A lead 5 mm across has to pass through the middle of each leg joint drive, and the output's encoder ring has to sit at the drive's rear. Design the tube that does both. Distances count from the output face toward the rear.

- It is fixed in the output ring: 23 mm bore from 6.5 to 10 mm, with a 27 mm recess in front of that. It goes in from the output side.
- Round it spins the rotor shaft, bore 17 mm, at up to 5,600 rpm. The shaft holds a grease seal 15 × 21 × 3 at 36.5 to 39.5 mm and a ball bearing 15 × 21 × 4 at 54 to 58 mm. Both run on your part.
- The encoder ring has a 14 mm bore and a 5 mm long hub. Its rear face must lie at 76 mm, 0.4 mm from the read head.

The lead twists by up to 150°. Only seal and bearing drag load the tube. We need 800 a year.

A seal lip and a bearing need a hard, round surface, so the tube is turned from 42CrMo4 and ground where they run. The steel alone is not hard enough: quenched and tempered it has about 30 HRC, while the lip, at 15 mm and 5,600 rpm, runs at 4.4 m/s and needs about 55 HRC, or it wears a groove and lets grease past. The tube is therefore gas-nitrided after grinding, to at least 600 HV, which is about 55 HRC. That needs no quench, so the thin wall stays round. It adds about 0.01 mm to the diameter, which the grinding allows for, and the lip's track is polished afterwards.

At 15 mm outside it clears the rotor shaft by 1 mm all round. The 12 mm bore leaves a 1.5 mm wall and 3.5 mm round the lead, which can twist freely. A 1 mm chamfer at the front keeps the bore's edge off it.

The tube goes in rear end first, so of its 15 mm diameter only the length from 34 to 71 mm is ground to size. Ahead of that the turned surface stays 0.1 mm proud, as nothing has to slide over it.

A flange 26 mm across and 1.5 mm thick lands on the floor of the output ring's recess and sets the depth; the 23 mm seat behind it is bonded. At 71 mm the outside steps down to 14 mm. The encoder ring's hub stands on that shoulder, which puts its face at 76 mm and sets the read gap without shims.

The part in CadQuery (millimetres):

```python
"""Leg cable tube. Of 42CrMo4, gas-nitrided after grinding to at least 600 HV; the sizes are those after nitriding."""

import cadquery as cq

LEAD = 0.5
SLIP = 0.04
GRIND = 0.1


class LEG:
    back = 76
    wave = (34, 43)
    tube = (15, 12, 14)
    tube_z = 5
    tube_seat = 23


RING_HUB = 5


def tube_seats(d):
    """Diameter, start and end of the two ground seats: that of seal and bearing, and the encoder ring's."""
    return [(d.tube[0] - SLIP / 2, d.wave[0], d.back - RING_HUB), (d.tube[2] - SLIP / 2, d.back - RING_HUB, d.back)]


def tube_profile(d, stock=0.0):
    """stock: what is left on the seats for grinding."""
    (r, start, shoulder), (ring, _, end) = ((across / 2, a, b) for across, a, b in tube_seats(d))
    bore, seat, z, raw = d.tube[1] / 2, (d.tube_seat - SLIP) / 2, d.tube_z, r + GRIND
    return [(bore + 1, z), (seat + 1.5, z), (seat + 1.5, z + 1.5), (seat, z + 1.5), (seat, z + 4), (seat - LEAD, z + 4 + LEAD), (raw, z + 4 + LEAD), *([] if stock else [(raw, start), (r, start)]),
            (r + stock, shoulder - .5), (r - .15, shoulder), (ring + stock, shoulder), (ring + stock, end - .2 - stock), (ring - .2, end), (bore + .2, end), (bore, end - .2), (bore, z + 1)]


d = LEG
profile = tube_profile(d)

result = cq.Workplane("XZ").polyline(profile).close().revolve(360, (0, 0, 0), (0, 1, 0))
```
